This is the body of a countertop waffle iron, 3,000 a year; it carries the hot iron and houses the controls. From the centre of its top, x right and y back, four 12 mm posts tapped M5 stand at x ±131, y -78 and 62, and an M16 lead gland at (23, 60). Inside the top go an M4 earth stud at (-120, 80) and a terminal block on M3 studs at (-66, 50) and (-14, 50). The front carries, at half height, 12 mm lamps at x -60 and -30, and a thermostat and a timer at x 20 and 95, each with a 6 mm spindle between M4 threads 28 apart; the timer is 54 across. The back takes M16 glands at x -60, 45 down, and x 120, 80 down, and a 12.7 mm fuse holder, flatted to 11.9, at x -105, 45 down. A 380 mm wide drip tray lies on top. Leaning on the handle presses the front posts with 230 N together. The underside must open for service.

A box of 430 stainless, laser cut, folded and welded at its corners, stands wiping and needs no tool of its own. It is 380 wide to carry the tray, 260 deep and 100 high, which leaves a flat front of 94 mm between the bends for the 54 mm timer.

The front posts put 230 N on the deck 59 mm in from the side walls, so I use 1.5 mm sheet, to be proved by a load test. The bottom stays open. Flanges 20 mm wide turn in along front and back, with six 5.4 mm holes for M4 clinch nuts, so a panel can be screwed on and taken off.

Gland holes are 16.3 mm and lamp holes 12.2. The fuse holder's hole has a flat, which keeps the holder from turning when its cap is unscrewed. All holes are cut in the flat blank.

CAD program (FreeCAD, mm):

```python
"""Base."""

import math

import FreeCAD as App
import Part
from FreeCAD import Vector

BASE_T = 1.5  # 150 N on the handle puts 230 N on the deck under the front posts
SEAM = 0.2  # corners are drawn open; TIG closes them and they are dressed
CLEAR = {3: 3.4, 4: 4.5, 5: 5.5, 8: 9}  # clearance holes
BASE_W, BASE_D, BASE_H = 380, 260, 100
BASE_LIP = 20  # return flanges for the bottom panel
BASE_Y = BASE_D / 2
BOTTOM_SCREWS = [(x, y) for x in (-130, 0, 130) for y in (-118, 118)]
CLINCH_D = 5.4  # shank of a standard M4 clinch nut
PANEL_Z = -BASE_H / 2
GREEN_X, AMBER_X, THERMOSTAT_X, TIMER_X = -60, -30, 20, 95
LAMP_HOLE = 12.2
SPINDLE_HOLE = 10
CONTROL_SPAN = 28  # two M4 screws, as on standard thermostats and timers
IRON_Y = 122
POSTS = [(x, y) for x in (-131, 131) for y in (-70, 70)]
PITCH = 46
GLAND_HOLE = 16.3
LEADS_AT, CONDUIT_AT, CORD_AT, FUSE_AT = (PITCH / 2, 68), (120, -80), (-60, -45), (-105, -45)
FUSE_D = 12.7
FUSE_FLAT = 11.9
FUSE_PLAY = 0.2
BLOCK_AT = (-40, 50)
BLOCK_SPAN = 52
STUD_AT = (-120, 80)


def flat_round(depth, d, across=None):
    """A round plug centred on the origin, or one with a flat toward +x."""
    if not across:
        return Part.makeCylinder(d / 2, depth, Vector(0, 0, -depth / 2))
    flat = across - d / 2
    half = math.sqrt((d / 2) ** 2 - flat**2)
    start, end = Vector(flat, half, -depth / 2), Vector(flat, -half, -depth / 2)
    arc = Part.Arc(start, Vector(-d / 2, 0, -depth / 2), end).toShape()
    wire = Part.Wire([arc, Part.makeLine(end, start)])
    return Part.Face(wire).extrude(Vector(0, 0, depth))


def block(w, d, h, x=0, y=0, z=0):
    """A box centred on x, y and standing on z."""
    return Part.makeBox(w, d, h, Vector(x - w / 2, y - d / 2, z))


def round_bottom(solid, r):
    """Round the two lower edges along Y."""
    middle = solid.BoundBox.Center.z
    edges = [e for e in solid.Edges if e.BoundBox.YLength > 1 and e.CenterOfMass.z < middle]
    return solid.makeFillet(r, edges)


def round_along_x(solid, r):
    """Round the four edges along X."""
    return solid.makeFillet(r, [e for e in solid.Edges if e.BoundBox.XLength > 1])


def pan(w, d, h, lip, t, r):
    """A folded box with its floor on z = 0; front and back have a return flange."""
    bend = r + t
    run_x, run_y = w - 2 * bend, d - 2 * bend

    # floor and sides
    sides = round_bottom(block(w, run_y, h), bend)
    inside = round_bottom(block(w - 2 * t, run_y, h, z=t), r)
    sides = sides.cut(inside)

    # floor, front and back with their return flanges
    folded = round_along_x(block(run_x, d, h), bend)
    inside = round_along_x(block(run_x, d - 2 * t, h - 2 * t, z=t), r)
    opening = block(run_x, d - 2 * lip, 2 * bend, z=h - bend)
    folded = folded.cut(inside).cut(opening)

    # the walls run on into the corners
    side_walls = [block(t, d - 2 * (t + SEAM), h - bend, x=s * (w - t) / 2, z=bend) for s in (-1, 1)]
    end_walls = [block(w, t, h - 2 * bend, y=s * (d - t) / 2, z=bend) for s in (-1, 1)]
    return sides.multiFuse([folded, *side_walls, *end_walls]).removeSplitter()


CONTROL_SCREWS = [x + s * CONTROL_SPAN / 2 for x in (THERMOSTAT_X, TIMER_X) for s in (-1, 1)]
BLOCK_STUDS = [(BLOCK_AT[0] + s * BLOCK_SPAN / 2, BLOCK_AT[1]) for s in (-1, 1)]
IRON_OFFSET = IRON_Y - BASE_Y
PANEL_HOLES = [(GREEN_X, PANEL_Z, LAMP_HOLE), (AMBER_X, PANEL_Z, LAMP_HOLE),
               (THERMOSTAT_X, PANEL_Z, SPINDLE_HOLE), (TIMER_X, PANEL_Z, SPINDLE_HOLE)]
BASE_HOLES = {
    "floor": [*[(x, y + IRON_OFFSET, CLEAR[5]) for x, y in POSTS], (LEADS_AT[0], LEADS_AT[1] + IRON_OFFSET, GLAND_HOLE),
              (*STUD_AT, 4), *[(*at, 3) for at in BLOCK_STUDS]],
    "front": [*PANEL_HOLES, *[(x, PANEL_Z, CLEAR[4]) for x in CONTROL_SCREWS]],
    "back": [(*CORD_AT, GLAND_HOLE), (*CONDUIT_AT, GLAND_HOLE), (*FUSE_AT, FUSE_D + FUSE_PLAY, FUSE_FLAT + FUSE_PLAY)],
    "lips": [(*at, CLINCH_D) for at in BOTTOM_SCREWS]}

flat_lying = App.Rotation()
upright = App.Rotation(Vector(1, 0, 0), 90)
faces = {"floor": App.Placement(Vector(0, 0, 0), flat_lying),
         "lips": App.Placement(Vector(0, 0, -BASE_H), flat_lying),
         "front": App.Placement(Vector(0, -BASE_D / 2, 0), upright),
         "back": App.Placement(Vector(0, BASE_D / 2, 0), upright)}

box = pan(BASE_W, BASE_D, BASE_H, BASE_LIP, BASE_T, BASE_T)
box.rotate(Vector(0, 0, 0), Vector(0, 1, 0), 180)
for face, spots in BASE_HOLES.items():
    for x, y, *size in spots:
        plug = flat_round(4 * BASE_T, *size)
        plug.Placement = faces[face].multiply(App.Placement(Vector(x, y, 0), App.Rotation()))
        box = box.cut(plug)

result = box
Part.show(result)
```
